A 155 g battery pack stands on edge in a cradle in a pool robot's float, and this part keeps it there when the robot is carried on its side or upside down and jolted at 2 g, a pull of 3 N. Two flat-topped posts rise from the float's floor 20 mm either side of the pack's middle plane; from their tops, the pack is 18.5 mm thick and reaches 45.5 mm up, with a half-round top, and the cradle's wall is 23.5 mm across outside and reaches 14 mm up. The pack is 69 mm long and rests on two runners, 24 mm either side of its mid-length and 10 mm below the posts' tops; a screw well keeps the posts 16 mm inboard of that mid-length. A sponge pad 3 mm thick goes on top of the pack and should be squeezed to 2 mm, where it presses with about 35 kPa; bilge water may reach the posts, and 3,000 are needed a year.

The posts stand lower than the cradle's rim, so the part must straddle wall and pack together: a deep hat with two feet. Inside it is 24.5 mm wide, 0.5 mm clear of the cradle on each side, and 47.5 mm high. That leaves the pad its 2 mm above the pack.

The strip is 16 mm wide. Under it the pack's round top squeezes a band of sponge about 8.4 mm wide, by two thirds of the full millimetre on average: 16 × 8.4 × 0.035 × 2/3 = 3 N. That would match the jolt at the pack's mid-length, but the strap lies 16 mm inboard of it. Upside down, the pack tips about its inboard runner, where the jolt has a lever of 24 mm and the pad one of 8 mm: to hold it still would take 3 × 24 / 8 = 9 N. So the pack's outer end lifts and squeezes the pad further. Even with the pad crushed flat, the strap's outer edge, 16 mm from that runner, stops the pack after 2 mm. The outer end has then risen 2 × 58.5 / 16 = 7 mm, of the 24 mm that it stands in the cradle: the pack can rock, but it cannot come out. The strip itself is hardly loaded, and 1 mm is enough.

Stainless 316 is chosen because bilge water can lie round the feet. Four bends of 1 mm inside radius form the hat from a laser-cut blank, which needs no dedicated press tool at 3,000 a year. Each foot has a 3.8 mm hole, 20 mm from the middle, for a 3.5 mm screw into its post.

The model, in OpenSCAD:

```openscad
// Battery strap. A hat of strip along y, its feet on z = 0.

$fn = 96;

CLEAR = 3.8;
FLOOR_BOSS_Z = 16;
BATTERY_CELL = 18.5;
BATTERY_Z = 6;
BATTERY_H = 3 * BATTERY_CELL;
CRADLE_WALL = 1.8;
CRADLE_PLAY = 0.7;
STRAP_T = 1;
STRAP_W = 16;
STRAP_SCREW = 20;
STRAP_PLAY = 0.5;
PAD_GAP = 2;

STRAP_RISE = BATTERY_Z + BATTERY_H + PAD_GAP - FLOOR_BOSS_Z;
STRAP_INSIDE = BATTERY_CELL / 2 + CRADLE_PLAY + CRADLE_WALL + STRAP_PLAY;
STRAP_END = STRAP_SCREW + 6;

t = STRAP_T;
eps = 0.01;

// Everything below one skin of the strip: a block standing on wide ground.
module below(inside, rise, ground, r_top, r_foot) {
    offset(r = -r_foot) offset(delta = r_foot)
        offset(r = r_top) offset(delta = -r_top) {
            translate([-STRAP_END - 5 * t, ground - 6 * t])
                square([2 * (STRAP_END + 5 * t), 6 * t]);
            translate([-inside, ground - 6 * t])
                square([2 * inside, rise - ground + 6 * t]);
        }
}

module hat() {
    intersection() {
        difference() {
            below(STRAP_INSIDE + t, STRAP_RISE + t, t, 2 * t, t);
            // one t lower, so that it also clears the underside of the ground
            below(STRAP_INSIDE, STRAP_RISE, 0, t, 2 * t);
        }
        translate([-STRAP_END, -t])
            square([2 * STRAP_END, STRAP_RISE + 3 * t]);
    }
}

difference() {
    rotate([90, 0, 90])
        linear_extrude(STRAP_W, center = true)
            hat();
    for (y = [-STRAP_SCREW, STRAP_SCREW])
        translate([0, y, -eps])
            cylinder(d = CLEAR, h = t + 2 * eps);
}
```
